The handle of a kitchen press is a closed loop: a straight grip for the hand, and this piece, which joins the grip's two ends to the lever. One per machine, 3,000 a year.

Datum is the middle of the grip's axis. The grip is a 22 x 12 mm flat-sided tube with 1.5 mm wall. Its ends are mitred at 45°, and the corner points of its centre line lie 52 mm each side. The lever ends 85 mm from the grip's axis, on the loop's centre line. It is a tube of the same outside size, with its 22 mm side square to the loop's plane.

A cook pulls with up to 200 N, square to the loop's plane. A gloved hand needs 80 mm of width and 50 mm of depth inside.

Everything is welded shut so that no water gets in. Gas from the last weld at the grip has to escape into the lever.

Both neighbours are 22 x 12 mm tubes, so the same section in 304 stainless gives flush welds that polish easily. The wall is 1.5 mm like the grip's.

One tube bent to a U does the job without corner joints. Its half circle has a 52 mm centre-line radius, which lands both legs on the grip's corners. That is over four times the 12 mm depth in the plane of the bend, so the tube keeps its shape. Straight legs of 27 mm put the crown's outer face 85 mm from the grip, where the lever ends.

Inside there is 92 mm of width and 67 mm of depth for the glove. The 22 mm side stands in the direction of the pull. At the crown, 100 N per leg gives 100 N x 52 mm = 5.2 Nm of bending, about 14 MPa, and 100 N x 79 mm = 7.9 Nm of twist, about 13 MPa of shear.

The leg ends are mitred at 45°. A 3 mm hole in the crown opens into the lever and vents the loop while it is welded.

The part in FreeCAD (millimetres):

```python
"""Handle bow. A U that opens toward +x, about the middle of the grip."""

import FreeCAD as App
import Part
from FreeCAD import Vector

TUBE_W = 22
TUBE_H = 12
TUBE_R = 5
HANDLE_WALL = 1.5
BOW_R, BOW_LEG = 52, 27
VENT = 3
BOW_DEPTH = BOW_LEG + BOW_R + TUBE_H / 2


def oval(wall=0):
    """The tube's outline, drawn in by the wall."""
    y = TUBE_H / 2 - TUBE_R
    z = TUBE_W / 2 - TUBE_R
    core = Part.makePolygon([
        Vector(-BOW_LEG, BOW_R - y, -z),
        Vector(-BOW_LEG, BOW_R + y, -z),
        Vector(-BOW_LEG, BOW_R + y, z),
        Vector(-BOW_LEG, BOW_R - y, z),
        Vector(-BOW_LEG, BOW_R - y, -z),
    ])
    return Part.Face(core).makeOffset2D(TUBE_R - wall)


section = oval().cut(oval(HANDLE_WALL)).Faces[0]
leg = section.extrude(Vector(BOW_LEG + TUBE_H / 2, 0, 0))
bend = section.revolve(Vector(-BOW_LEG, 0, 0), Vector(0, 0, 1), 180)
other_leg = leg.mirror(Vector(0, 0, 0), Vector(0, 1, 0))

# 45 degree mitres through (0, BOW_R) and (0, -BOW_R), open to the grip
mitres = Part.Face(Part.makePolygon([
    Vector(-BOW_R, 0, -TUBE_W),
    Vector(TUBE_H, BOW_R + TUBE_H, -TUBE_W),
    Vector(TUBE_H, -BOW_R - TUBE_H, -TUBE_W),
    Vector(-BOW_R, 0, -TUBE_W),
])).extrude(Vector(0, 0, 2 * TUBE_W))

vent = Part.makeCylinder(
    VENT / 2, TUBE_H, Vector(-BOW_DEPTH - TUBE_H / 2, 0, 0), Vector(1, 0, 0)
)

bow = bend.multiFuse([leg, other_leg])
bow = bow.cut(mitres)
bow = bow.cut(vent)  # weld vent into the lever

result = bow.removeSplitter()
Part.show(result)
```
